Five of these holders are used in each plate reader, 1000 a year, to keep a glass plate of 25.2 x 35.6 x 1 mm at 45 degrees where a horizontal beam, 18 mm above the holder's base, meets a vertical one on its centre. Four stand in pockets of 30.1 x 34.1 mm in a turning disc, under a roof 36 mm above the pocket floor, and are lifted out by hand; from the centre, with y on the horizontal beam's side, a 3 mm key pin rises 6 mm from the floor at (0, 12) and a 5 x 2 mm magnet lies flush in it at (-11, 2). The fifth hangs base upward from a fixed plate, on M3 screws at (±10.5, 11), and all work in a dark box where light may leave only along the two beams.

The angle of the glass decides where the beam lands, so it rests on a milled 45 degree face of a solid 6061-T6 block. That face passes through the crossing of the beams, 18 mm up, and the glass is cemented with its reflecting side on it.

The block is 30 x 34 mm, 0.05 mm a side less than its pocket, and 33 mm high, 3 mm under the roof. The vertical light way is 14 mm across and the horizontal one 13 mm. On the slope the larger opens to 14 x 19.8 mm, and the glass overlaps it by at least 5.6 mm, enough for cement.

The base has a 6.5 mm hole, 7 mm deep, over the key pin. Turned round, the block cannot sit flat: the pin, 12 mm off its centre, props up one end and tilts it by about 12 degrees. Its top, then some 33 mm up, still clears the roof, so eye and hand must catch the mistake before the disc turns. A shallow recess takes its magnet.

All five get the two M3 threads that only the hanging one uses. Black anodising swallows scattered light.

CAD program (OpenSCAD, mm):

```openscad
// Mirror block.

$fn = 96;

eps = 0.01;

MODULE = [30, 34, 33];
MODULE_KEY = [0, 12];
MODULE_MAGNET = [-11, 2];
MAGNET = [5, 2];
M3_PITCH = 0.5;

x = MODULE[0] / 2;
y = MODULE[1] / 2;
high = MODULE[2];

// A hole up into the underside.
module hole(place, d, depth) {
    translate([place[0], place[1], -eps])
        cylinder(d = d, h = depth + eps);
}

// Blind thread, drilled three pitches deeper.
module tap(place, size, pitch, depth) {
    hole(place, size, depth);
    hole(place, size - pitch, depth + 3 * pitch);
}

difference() {
    translate([-x, 0, 0])
        rotate([90, 0, 90])
            linear_extrude(height = 2 * x)
                polygon([[-y, 0], [y, 0], [y, high], [15, high], [-y, 1]]);

    hole([0, 0], 14, high);
    translate([0, y + eps, 18])
        rotate([90, 0, 0])
            cylinder(d = 13, h = 2 * y + 2 * eps);
    for (side = [-1, 1])
        tap([side * 10.5, 11], 3, M3_PITCH, 7);
    hole(MODULE_KEY, 6.5, 7);  // turned round, the block tips on the disc's key pin
    hole(MODULE_MAGNET, MAGNET[0] + 0.1, MAGNET[1] + 0.05);
}
```
